Four places on a robot's vertical shaft need something fixed to it. Two hold rubber end stops. Two press against the bearings at the ends of the bellows that enclose the shaft. One piece should do for all.

- Shaft: 25 mm, hardened, with ball tracks; it must not be marked.
- Bearing: the inner ring measures 25 × 28.8 mm and lies behind a 2 mm lip with a 32 mm bore, which does not turn with the shaft.
- Stop pad: a bonded rubber ring, 8 mm thick, bore 28.5 mm. The drive can push 840 N; a circlip behind backs each stop.
- Room: 44 mm, where a stop passes the neck of the arm's cover.
- At the tool end the shaft stands 42 mm past the lip's outer face, and tools need 25 mm of that.
- 1,600 a year.

A set screw would mark the shaft, so this is a slit collar that grips all round. It is turned from stainless 303, then counterbored, tapped and slit in one set-up. An M3 screw across the 1.5 mm slit closes it.

The body is 37 mm across and 11 mm long. A spigot, 28.5 × 2.5 mm, does both jobs. On a bearing it passes the 2 mm lip and touches only the inner ring, with 0.5 mm left between collar and lip. On a stop it centres the rubber pad. The drive's 840 N then presses on the pad's 437 mm² with 1.9 MPa.

The screw sits 15.25 mm from the axis, as close in as the bore allows: about 1 mm of wall remains. At the tool end the collar takes 11.5 mm, which leaves 30.5 mm for the tool.

CAD program (CadQuery, mm):

```python
"""Collar. A slit collar; its spigot bears on a bearing's inner ring or carries a pad."""

import cadquery as cq

CLEAR = {3: 3.4, 4: 4.5, 5: 5.5, 6: 6.6, 10: 11}
COUNTERBORE = {3: 6, 4: 8, 5: 9.5, 6: 11}
LEAD_IN = 0.5
QUILL_D = 25
CLAMP_D, CLAMP_H, CLAMP_SPIGOT, CLAMP_SPIGOT_H, CLAMP_SLIT, CLAMP_SCREW_X, CLAMP_SEAT = 37, 11, 28.5, 2.5, 1.5, -15.25, 5.5

collar = (
    cq.Workplane("XY")
    .circle(CLAMP_D / 2).extrude(CLAMP_H)
    .edges("%CIRCLE").chamfer(LEAD_IN)
    .faces(">Z").workplane().circle(CLAMP_SPIGOT / 2).extrude(CLAMP_SPIGOT_H)
    .faces(">Z").workplane().hole(QUILL_D)
    .faces("<Z").edges(cq.selectors.RadiusNthSelector(0)).chamfer(0.3)
)

slit = cq.Workplane("XY", origin=(-CLAMP_D, 0, 0)).box(
    CLAMP_D, CLAMP_SLIT, CLAMP_H + CLAMP_SPIGOT_H, centered=(False, True, False))

screw = cq.Workplane("XZ", origin=(CLAMP_SCREW_X, 0, CLAMP_H / 2))
thread = screw.circle(3 / 2).extrude(-CLAMP_D)
clearance = screw.circle(CLEAR[3] / 2).extrude(CLAMP_D)
counterbore = screw.workplane(offset=CLAMP_SEAT).circle(COUNTERBORE[3] / 2).extrude(CLAMP_D)

result = collar.cut(slit).cut(thread).cut(clearance).cut(counterbore)
```
